In a nose leg with a trailing fork, a short strut passes the fork's push up to a spring plunger. Please design that strut.

Its lower end turns on a 10 mm steel pin in the fork. Its upper end turns on a hardened 6 mm pin fixed in the plunger. The pins are parallel and 32.3 mm apart. The plunger has a slot 6.4 wide, with 6.5 of room above the pin's axis, and slides in a 19 mm bore. Lower down, the strut passes a slot 8 wide.

It is pushed with up to 6.3 kN in a hard landing and swings about 18 degrees over the stroke. The spring gives way at up to 4.9 kN; the rest comes only when the plunger is on its stop. Some grit and water get in from below. One per aircraft: 40 a year.

The plunger's slot sets the thickness at 6 mm, so pressure on the pins comes first. On the 6 mm pin, 6.3 kN gives 6,300 / 36 = 175 MPa. Bare aluminium would wear there, so I press in a wrapped composite bush, 8 mm outside. Such bushes take about 140 MPa moving and 250 at rest. This one moves under 4.9 kN at most, which is 136 MPa, and has the 175 only with the plunger on its stop. So it holds, with little to spare while it moves. The lower eye runs directly on its 10 mm pin at 105 MPa, with 0.06 mm of play.

The upper end has a radius of 6, which turns within the 6.5 above the pin and leaves 2 mm round the bush. The lower end has 7.5. Straight flanks join them, so the body is at least 12 wide and sees about 88 MPa.

I choose 7075-T6 and cut the outline on the laser. Both eyes are then drilled and reamed in one jig, which keeps them parallel and 32.3 apart.

CAD program (build123d, mm):

```python
"""Leg link. It lies flat, with the lower eye at the origin and the upper eye along x."""

import math
from build123d import *

LEG_X = 848
FORK_LINK = (857, 84)
WRIST_Z = 115
LINK_THICK = 6
LINK_EYES, WRIST_BUSH = (7.5, 6), 8  # the upper pin is a hardened dowel in a bush: at the spring's 4.9 kN it has 480 MPa in bending and presses on the bush with 136
FORK_PIN_D = 10
RUNNING = 0.06


def lever_face(a, radius_a, b, radius_b):
    """Two circles and the tangents between them."""
    a, b = Vector(a), Vector(b)
    along = (b - a).normalized()
    lean = math.degrees(math.acos((radius_a - radius_b) / (b - a).length))
    left, right = along.rotate(Axis.Z, lean), along.rotate(Axis.Z, -lean)
    return Face(Wire([
        Edge.make_line(a + right * radius_a, b + right * radius_b),
        Edge.make_three_point_arc(b + right * radius_b, b + along * radius_b, b + left * radius_b),
        Edge.make_line(b + left * radius_b, a + left * radius_a),
        Edge.make_three_point_arc(a + left * radius_a, a - along * radius_a, a + right * radius_a)]))


LINK_LENGTH = math.hypot(FORK_LINK[0] - LEG_X, WRIST_Z - FORK_LINK[1])

with BuildPart() as link:
    with BuildSketch():
        add(lever_face((0, 0), LINK_EYES[0], (LINK_LENGTH, 0), LINK_EYES[1]))
    extrude(amount=LINK_THICK / 2, both=True)
    Hole((FORK_PIN_D + RUNNING) / 2)
    with Locations((LINK_LENGTH, 0)):
        Hole(WRIST_BUSH / 2)

result = link.part
```
